Please design the wall between motor and controller in a 72 mm underwater pod; 1,000 a year, salt water outside. Datum: the front shell's rim, positive aft.

- Front shell: bore 66, mouth 67 for 3.5 mm. Four M4 screws pull 2.5 kN each, radius 21, on the diagonals; their tips reach −2. A 3 x 8 dowel at −1.8, 90°, reaches radius 35.2.
- Motor tube: rim at 10, bore 66, mouth 67 for 7 mm. Six radial M3 screws at 14.5, every 60° from 30°.
- Bearing 28 x 8 from 8 to 16, floating on a spring that needs 1.5 mm ahead of it.
- Winding: Ø57.4, aft of 19.8.
- Grommets for 5.5 mm holes at radius 21 (0, 180, 270°), and a 3 mm hole at radius 26.5, 62°.
- Controller: pads press 34 W into your face at −10; four M3 pillars, radius 27.5, diagonals.

Both joints must be watertight.

This wall is also the controller's heat sink, so I turn it from 6061-T6, have it anodised against the salt water, and leave it thick: 27.5 mm of metal between the front face and the motor side, outside the bearing. A 72 mm band between the two shells puts its rim in the water.

A 65.9 mm spigot enters each shell. Each has a groove 2.7 wide on 62.9 mm, which squeezes a 2 mm O-ring by 22%. Steps of 66.9 mm fill the shells' wider mouths. The rear groove starts at 19.5, inboard of the radial screws, so their holes stay on the wet side; they are blind and need no seals.

The 28 mm bearing seat starts at 6.5 to leave the spring its gap, and has a 1 mm lead-in. A 59 mm recess clears the winding by 0.8 mm all round. The M4 threads are 9.5 mm deep. The screws enter 8 mm and, past the countersink and their own chamfer, grip about 7 mm, 1.7 times their diameter. At 2.5 kN that puts some 40 MPa of shear on the aluminium, which bears about 200.

The part in build123d (millimetres):

```python
"""Bulkhead."""

from math import cos, radians, sin, tan
from build123d import *

POD_D = 72
EDGE = 0.3  # broken edge at a seam
LEAD = 0.5  # lead-in chamfer
PITCH = {3: 0.5, 4: 0.7, 5: 0.8, 8: 1.25}  # ISO metric coarse
SPIGOT_D = 65.9
GROOVE_D, GROOVE_W = 62.9, 2.7
MOUTH_D, STEP_D = 67, 66.9  # a wider mouth lets an O-ring past notch and screw holes unsqueezed; the bulkhead's steps fill it
HOUSING_MOUTH_L, BARREL_MOUTH_L = 3.5, 7
FRONT_SPIGOT_L = 10
DIAGONALS = (45, 135, 225, 315)
PHASE_ANGLES = (0, 180, 270)
PILLAR_M = 3
PILLAR_R = 27.5
PHASE_R = 21
PHASE_HOLE_D = 5.5
SENSOR_R = 26.5
SENSOR_ANGLE = 62
SENSOR_HOLE_D = 3
NOSE_SCREW_R = 21
NOSE_SCREW_M = 4
DOWEL_D, DOWEL_L, DOWEL_AT, DOWEL_TOP = 3, 8, -1.8, 35.2  # clocks the motor and takes its torque
BEARING_D = 28
FRONT_BEARING_AT = 8
SPRING_GAP, BEARING_LEAD = 1.5, 1  # the lead-in draws the rotor off the stator's bore
RELIEF_D, RELIEF_L = 23, 3
BAND_L = 10
RADIAL_M, RADIAL_AT, RADIAL_ANGLES = 3, 14.5, (30, 90, 150, 210, 270, 330)
RADIAL_THREAD_L = 6.5
WEB_AT, BULKHEAD_END_AT, WINDING_ROOM_D = 17.5, 24.5, 59
BULKHEAD_GROOVES = (-8.2, 19.5)
PILLAR_THREAD_L, NOSE_THREAD_L, NOSE_SINK_D = 7, 9.5, 5.4


def polar(radius, angle):
    return radius * cos(radians(angle)), radius * sin(radians(angle))


def half_section(*corners):
    """A section to revolve about Z, from (diameter, z) corners."""
    with BuildSketch(Plane.XZ) as section:
        Polygon(*[(d / 2, z) for d, z in corners], align=None)
    return section.sketch


def groove(d, root, z, width):
    """Corners of a groove that starts at z on a diameter d."""
    return [(d, z), (root, z), (root, z + width), (d, z + width)]


def oring_groove(z):
    return groove(SPIGOT_D, GROOVE_D, z, GROOVE_W)


def spigot_step(z, length, way=1):
    """Corners of the step that fills a shell's wider mouth, from the shoulder at z outward."""
    end = z + way * (length - EDGE)
    return [(STEP_D, z), (STEP_D, end), (SPIGOT_D, end + way * LEAD)]


def tap_drill_depth(m, thread_l):
    return thread_l + 2 * PITCH[m]


def point_l(d):
    """Length of a 118 degree drill point."""
    return d / 2 / tan(radians(59))


def tapped_hole(m, thread_l):
    """A blind tapped hole down -Z from each open location."""
    core, depth = m - PITCH[m], tap_drill_depth(m, thread_l)
    down = (Align.CENTER, Align.CENTER, Align.MAX)
    Cylinder(m / 2, thread_l, align=down, mode=Mode.SUBTRACT)
    Cylinder(core / 2, depth, align=down, mode=Mode.SUBTRACT)
    with Locations((0, 0, -depth)):
        Cone(0, core / 2, point_l(core), align=down, mode=Mode.SUBTRACT)


def on_face(z, radius, angles, facing=1):
    """Places on a bolt circle of a face that looks aft (1) or forward (-1)."""
    return [Location(Plane((*polar(radius, a), z), z_dir=(0, 0, facing))) for a in angles]


def on_rim(z, radius, angles):
    """Places round a cylinder, each with its Z outward."""
    return [Location(Plane((*polar(radius, a), z), x_dir=(0, 0, 1), z_dir=(*polar(1, a), 0))) for a in angles]


spring_seat = FRONT_BEARING_AT - SPRING_GAP
with BuildPart() as bulkhead:
    revolve(half_section(
        (0, -FRONT_SPIGOT_L), (SPIGOT_D - 2 * LEAD, -FRONT_SPIGOT_L), (SPIGOT_D, LEAD - FRONT_SPIGOT_L), *oring_groove(BULKHEAD_GROOVES[0]),
        *spigot_step(0, HOUSING_MOUTH_L, -1)[::-1], (POD_D - 2 * EDGE, 0), (POD_D, EDGE), (POD_D, BAND_L - EDGE), (POD_D - 2 * EDGE, BAND_L),
        *spigot_step(BAND_L, BARREL_MOUTH_L), *oring_groove(BULKHEAD_GROOVES[1]), (SPIGOT_D, BULKHEAD_END_AT - LEAD), (SPIGOT_D - 2 * LEAD, BULKHEAD_END_AT),
        (WINDING_ROOM_D + 2 * LEAD, BULKHEAD_END_AT), (WINDING_ROOM_D, BULKHEAD_END_AT - LEAD), (WINDING_ROOM_D, WEB_AT),
        (BEARING_D + 2 * BEARING_LEAD, WEB_AT), (BEARING_D, WEB_AT - BEARING_LEAD),
        (BEARING_D, spring_seat), (RELIEF_D, spring_seat), (RELIEF_D, spring_seat - RELIEF_L), (0, spring_seat - RELIEF_L)), Axis.Z)
    with Locations(on_rim(RADIAL_AT, MOUTH_D / 2, RADIAL_ANGLES)):  # blind, on the wet side of the O-ring
        tapped_hole(RADIAL_M, RADIAL_THREAD_L)
    with Locations(on_face(-FRONT_SPIGOT_L, NOSE_SCREW_R, DIAGONALS, -1)):
        tapped_hole(NOSE_SCREW_M, NOSE_THREAD_L)
        CounterSinkHole(1, NOSE_SINK_D / 2, NOSE_THREAD_L, 90)
    with Locations(on_face(-FRONT_SPIGOT_L, PILLAR_R, DIAGONALS, -1)):
        tapped_hole(PILLAR_M, PILLAR_THREAD_L)
    with Locations(on_face(-FRONT_SPIGOT_L, PHASE_R, PHASE_ANGLES, -1)):
        Hole(PHASE_HOLE_D / 2)
    with Locations(on_face(-FRONT_SPIGOT_L, SENSOR_R, [SENSOR_ANGLE], -1)):
        Hole(SENSOR_HOLE_D / 2)
    with Locations(on_rim(DOWEL_AT, DOWEL_TOP - DOWEL_L, [90])):
        Cylinder(DOWEL_D / 2 - 0.01, DOWEL_L, align=(Align.CENTER, Align.CENTER, Align.MIN), mode=Mode.SUBTRACT)

result = bulkhead.part
```
